- The sitter's forearm rests on this part, and the hand pushes on it when getting up.
- Datum: the top face of the sleeve that carries it; x = 0, y = 0 at the sleeve's middle, y rearward.
- Sleeve top: a flange 40 mm wide and 4 thick, from y = -67 to 58, which should be hidden. Two 4.2 mm tapping screws come up through it at y = -59 and 50 and reach 9 mm above it.
- A 6 x 28 mm steel pin lies across the flange at y = 8, its axis at z = 2. The downward load must go into this pin, which nothing else holds down. A latch turns on it: two legs, each 4 mm thick, at x = 3.5 to 7.5 on either side of the middle, which rise to z = 9.
- A latch spring, 8 mm outside, pushes up at x = 3.5, y = -32. Its end needs a seat at z = 6.
- Load: 450 N down, and 200 N sideways, away from the sitter.
- Width: at most 55 mm from the middle toward the sitter.
- 60,000 a year; skin contact, cleaning agents.

The pad is a shallow shell, open below, so that one moulding gives the top and all the seats underneath. It measures 210 x 63 mm, enough for a forearm and well inside the width limit. It is 18 mm high with 3 mm walls, and its rim drops 4 mm past the sleeve's top to hide the flange.

Three ribs, each 1.8 mm thick, form saddles over the steel pin, clear of the latch's legs. They hold it down and take the 450 N straight into it. Their draft leaves 1.65 mm at the pin, which gives only 450 / (3 x 1.65 x 6) = 15.2 MPa. The screws hold the pad on and keep it from tipping and sliding. Their 9 mm bosses have 3.4 mm pilot holes. A push at the very front, 137 mm ahead of the pin, pulls the rear screw, which is 117 mm behind the flange's front edge, with 450 x 137 / 117 = 527 N. Over 5 mm of full thread that is 527 / (3.14 x 4.2 x 5) = 8 MPa. The 200 N sideways is worst at the very front too, 179 mm ahead of the rear screw: with the screws 109 mm apart, the front boss takes 200 x 179 / 109 = 328 N, which presses on it with 328 / (4.2 x 9) = 8.7 MPa.

A small cup with a 9 mm bore seats the latch spring at z = 6. Two long ribs stiffen the top and rest on the flange.

PA6-GF30 is stiff enough for the saddles and for threads cut by the screws. The top edges are rounded to 2.5 mm for the arm. Every feature points down, so the mould needs no slides.

The saddles are thin for the sake of the top: at 3 mm they would be as thick as the wall above them and leave sink marks in it, while 1.8 mm is 60% of that wall. The bosses and the spring's cup can't be thinned so far. Their walls are 2.8 and 3.5 mm thick where they meet the top, so the top is grained to hide the marks over them. The grain ends at the rounded edges, because the sides have only 1.2 degrees of draft and would scuff on it as they leave the mould.

The model, in CadQuery:

```python
"""Arm pad. z = 0 is its rim, 4 mm below the sleeve's top face.

The heights in LATCH_PIVOT, LATCH_SPRING, SLEEVE_ROWS and PAD_Z are from the sleeve's foot.
The top face is grained, as far as its rounded edges.
"""

import cadquery as cq

COIL_D = 8
COIL_L = 20
LATCH_PIVOT = (8, 179)
LATCH_SPRING = (-32, 163)
LATCH_X = 3.5
DOWEL_D = 6
SLEEVE_ROWS = [(0, 19, -29, 29), (163, 24.5, -43, 32), (177, 25.5, -44, 41)]  # height, width, front, rear
SLEEVE_TOP = SLEEVE_ROWS[-1][0]
PAD_W, PAD_L, PAD_H, PAD_Y, PAD_Z, PAD_WALL, PAD_SCREWS = 63, 210, 18, -24, 173, 3, [(0, -59), (0, 50)]
DRAFT = 0.6  # degrees

roof, seat, spring = PAD_H - PAD_WALL, SLEEVE_TOP - PAD_Z, LATCH_SPRING[1] + COIL_L - PAD_Z
y0, r, top = LATCH_PIVOT[0], DOWEL_D / 2 + 0.05, LATCH_PIVOT[1] + DOWEL_D / 2 - PAD_Z

outline = cq.Sketch().rect(PAD_W, PAD_L).vertices().fillet(6)
hollow = cq.Sketch().rect(PAD_W - 2 * PAD_WALL, PAD_L - 2 * PAD_WALL).vertices().fillet(6 - PAD_WALL)

part = (
    cq.Workplane("XY", origin=(0, PAD_Y, 0))
    .placeSketch(outline)
    .extrude(PAD_H, taper=2 * DRAFT)
    .faces(">Z")
    .edges()
    .fillet(2.5)
)
part = part.cut(
    cq.Workplane("XY", origin=(0, PAD_Y, 0)).placeSketch(hollow).extrude(roof, taper=2 * DRAFT)
)

ribs = (
    cq.Workplane("XY", origin=(0, PAD_Y, roof + 0.5))
    .pushPoints([(-16, 0), (16, 0)])
    .rect(2, PAD_L - 3)
    .extrude(seat - roof - 0.5, taper=DRAFT)
)

# saddles that put the arm's load straight on the latch's pivot; thin, to leave no sink marks in the top
notch = (
    cq.Workplane("YZ", origin=(-15, 0, 0))
    .polyline([(y0 - r - 0.3, 0), (y0 + r + 0.3, 0), (y0 + r, top), (y0 - r, top)])
    .close()
    .extrude(30)
    .edges("|X and >Z")
    .fillet(r - 0.1)
)
saddles = (
    cq.Workplane("XY", origin=(0, y0, roof + 0.5))
    .pushPoints([(-10, 0), (0, 0), (10, 0)])
    .rect(1.8, 20)
    .extrude(seat - roof - 0.5, taper=DRAFT)
    .cut(notch)
)

screw_posts = (
    cq.Workplane("XY", origin=(0, 0, roof + 0.5))
    .pushPoints(PAD_SCREWS)
    .circle(9 / 2)
    .extrude(seat - roof - 0.5, taper=DRAFT)
)
screw_holes = (
    cq.Workplane("XY", origin=(0, 0, seat))
    .pushPoints(PAD_SCREWS)
    .circle(3.4 / 2)
    .extrude(roof - seat)
)

spring_post = (
    cq.Workplane("XY", origin=(LATCH_X, LATCH_SPRING[0], roof + 0.5))
    .circle(12 / 2)
    .extrude(spring - 3 - roof - 0.5, taper=DRAFT)
)
spring_pocket = (
    cq.Workplane("XY", origin=(LATCH_X, LATCH_SPRING[0], spring - 3))
    .circle((COIL_D + 1) / 2)
    .extrude(3, taper=DRAFT)
)
spring_bore = (
    cq.Workplane("XY", origin=(LATCH_X, LATCH_SPRING[0], spring))
    .circle(5 / 2)
    .extrude(roof - spring, taper=DRAFT)
)

result = (
    part.union(ribs)
    .union(saddles)
    .union(screw_posts)
    .cut(screw_holes)
    .union(spring_post)
    .cut(spring_pocket)
    .cut(spring_bore)
)
```
